- Carries two Wi-Fi aerials on the front of a truck's sensor post.
- Datum: the post's centreline and front face; heights from the floor.
- Post: steel, 100 mm wide, with M5 threads 28 mm either side of the centreline, 1,318 mm high, and a 16 mm cable hole in the middle at 1,320 mm.
- Aerials: 70 g each, 32 mm in diameter, with an M16 stud 11 mm long pointing down. They stand upright 104 mm either side and 34 mm ahead of the post, seated at 1,348 mm. Their leads go into the post's cable hole.
- Screen bracket below: its top is at 1,298 mm. The screen's back is about 75 mm ahead of the post.
- Indoors, with vibration from the floor.
- 200 a year.

With only 140 g to carry, stiffness and clearances decide the shape. One blank of 3 mm S355, laser-cut and folded once, gives an upright web against the post and a level shelf for the aerials.

The shelf is 248 mm long, so the aerials stand 38 mm clear of the steel post's sides. Its wings are 38 mm wide, 3 mm more than the aerials on each side, and have 15 mm corners. Their 16.5 mm holes take the M16 studs, and the thin sheet leaves 8 mm of thread for the nuts.

The web is 88 mm wide and ends at 1,302 mm, 4 mm above the screen's bracket. It has two 5.5 mm screw holes and a 16.5 mm hole over the post's cable hole. The shelf's front edge stays about 20 mm behind the screen.

The part in CadQuery (millimetres):

```python
"""Aerial bar. The post's front face lies on y = -102, and -y points ahead; x = 0 is the post's centreline, and z = 0 the floor."""

import cadquery as cq


def mirrored(*points):
    return [(side * x, *rest) for side in SIDES for x, *rest in points]


SIDES = (1, -1)
CLEAR = {3: 3.4, 4: 4.5, 5: 5.5, 6: 6.6, 8: 9, 10: 11}  # clearance holes, ISO 273 medium
BODY_TOP = 1025
POST_Y = -62
POST_D = 80
POST_FRONT = POST_Y - POST_D / 2
CAP_Z = 1762
BRACKET_T = 3
BRACKET_R = 3
AERIAL_X = 104
AERIAL_Y = -136
AERIAL_Z = 1348
AERIAL_BAR_HALF, AERIAL_BAR_W, AERIAL_WEB_HALF, AERIAL_HOLE = 124, 38, 44, 16.5
AERIAL_BAR_BOTTOM, AERIAL_BAR_SCREWS, AERIAL_LEAD_Z = 1302, mirrored((28, 1318)), 1320
BRACKET_LEAD_D = 16.5


def symmetric(*corners):
    """The closed outline whose right half runs through these corners."""
    points = [*corners, *[(-x, y) for x, y in corners[::-1]]]
    return cq.Workplane("XY", origin=(0, 0, BODY_TOP)).polyline(points).close()


def folded(thickness, radius, edge, bottom, front, top):
    """Sheet bent once, from a web standing at y = edge to a flange below z = top."""
    inner_y, inner_z = edge - thickness, top - thickness
    return (
        cq.Workplane("YZ")
        .polyline([
            (edge, bottom), (edge, top), (front, top),
            (front, inner_z), (inner_y, inner_z), (inner_y, bottom),
        ])
        .close()
        .extrude(AERIAL_BAR_HALF, both=True)
        .edges("|X").edges(">Z").edges(">Y")
        .fillet(radius + thickness)
        .edges("|X").edges(cq.selectors.NearestToPointSelector((0, inner_y, inner_z)))
        .fillet(radius)
    )


def web_holes(d, at):
    return cq.Workplane("XZ", origin=(0, POST_FRONT, 0)).pushPoints(at).circle(d / 2).extrude(BRACKET_T)


front, back = AERIAL_Y - AERIAL_BAR_W / 2, AERIAL_Y + AERIAL_BAR_W / 2

blank = (
    symmetric(
        (AERIAL_BAR_HALF, front), (AERIAL_BAR_HALF, back),
        (AERIAL_WEB_HALF, back), (AERIAL_WEB_HALF, POST_FRONT),
    )
    .extrude(CAP_Z - BODY_TOP)
    .edges("|Z and (<X or >X)")
    .fillet(15)
    .edges("|Z")
    .edges(cq.selectors.BoxSelector(
        (-AERIAL_WEB_HALF - 1, back - 1, BODY_TOP), (AERIAL_WEB_HALF + 1, back + 1, CAP_Z)
    ))
    .fillet(4)
)

aerial_holes = (
    cq.Workplane("XY", origin=(0, 0, AERIAL_Z - BRACKET_T))
    .pushPoints(mirrored((AERIAL_X, AERIAL_Y)))
    .circle(AERIAL_HOLE / 2)
    .extrude(BRACKET_T)
)

result = (
    folded(BRACKET_T, BRACKET_R, POST_FRONT, AERIAL_BAR_BOTTOM, front, AERIAL_Z)
    .intersect(blank)
    .cut(web_holes(CLEAR[5], AERIAL_BAR_SCREWS))
    .cut(web_holes(BRACKET_LEAD_D, [(0, AERIAL_LEAD_Z)]))
    .cut(aerial_holes)
)
```
